A thin shaft links the output gear of a micro servo to the position sensor below it, and steadies the gear's lower end. Heights in mm from the sensor's underside:

- 0 to 2.6: the sensor's rotor, a bore for 1.0 with one flat, 0.8 across.
- 2.8 to 4.9: a plain plastic bearing, 1.03.
- 4.9 to 8.55: a gear that spins freely on the stem at up to 900 rpm, bore 1.03.
- 8.55 to 12.55: the output gear's blind socket. It is round at the mouth and grips a 1.0 D, 0.8 across, from 10.45 up.

Rotor and gear must each go on one way only, with both flats facing the same side. At a hard stall the stem bends with about 70 N·mm at the socket's mouth; the torque in it is only the sensor's drag. Greased, damp air. 100,000 a year.

Bending sets the material and the sensor sets the flats. At the socket's mouth 70 N·mm in a full 1 mm round means about 710 MPa, so I use 420 stainless, hardened. The flats stay out of that section: the upper one starts 1.4 mm inside the socket, where the bending is already falling.

The stem is 12.55 mm long, from the sensor's underside to the socket's end. Each end carries a flat 2.6 mm long, 0.8 mm across. The rotor needs that length, and the upper end simply repeats it. Both ends are then alike, and an assembler can press the stem in either way up.

It is cut from wire and pointed in one blow, hardened, then ground round for the free gear and the bearing. Both flats are ground in one holding, because any twist between them would shift the sensor's centre. Chamfers of 0.1 mm lead into the press fits.

CAD program (CadQuery, mm):

```python
"""Output stem."""

import cadquery as cq

WALL = 0.8
DECK_Z = 14.3  # names in _Z are heights above the servo's base; the stem itself is drawn from the sensor's underside
UNDER_DECK_Z = DECK_Z - WALL
FACE_1 = 0.8
FACE_2 = 1.05
FACE_3 = 2.0
DECK_GAP = 0.2
WHEEL_GAP = 0.3
GEAR_1_Z = DECK_Z + DECK_GAP
GEAR_2_Z = GEAR_1_Z + FACE_1 + WHEEL_GAP
GEAR_3_Z = GEAR_2_Z + FACE_2 + WHEEL_GAP
OUTPUT_Z = GEAR_3_Z + FACE_3 + WHEEL_GAP
STEM_D, STEM_FLAT = 1.0, 0.8  # one flat at each end, so that gear and wiper go on one way only
SOCKET_DEPTH = 4.0
PIN_CHAMFER = 0.1
POT_HEIGHT = 2.8
ROTOR_FLOAT = 0.2  # each way, on the wiper's spring
POT_Z = UNDER_DECK_Z - POT_HEIGHT
ROTOR_LENGTH = POT_HEIGHT - ROTOR_FLOAT
STEM_LENGTH = OUTPUT_Z + SOCKET_DEPTH - POT_Z

stem = cq.Workplane("XY").circle(STEM_D / 2).extrude(STEM_LENGTH)
stem = stem.edges("%CIRCLE").chamfer(PIN_CHAMFER)

# Like flats at both ends, for the potentiometer and the output gear: the stem goes in either way up
flats = (
    cq.Workplane("XY")
    .pushPoints([(STEM_FLAT, 0, z) for z in (0, STEM_LENGTH - ROTOR_LENGTH)])
    .box(STEM_D, STEM_D, ROTOR_LENGTH, centered=(True, True, False))
)

result = stem.cut(flats)
```
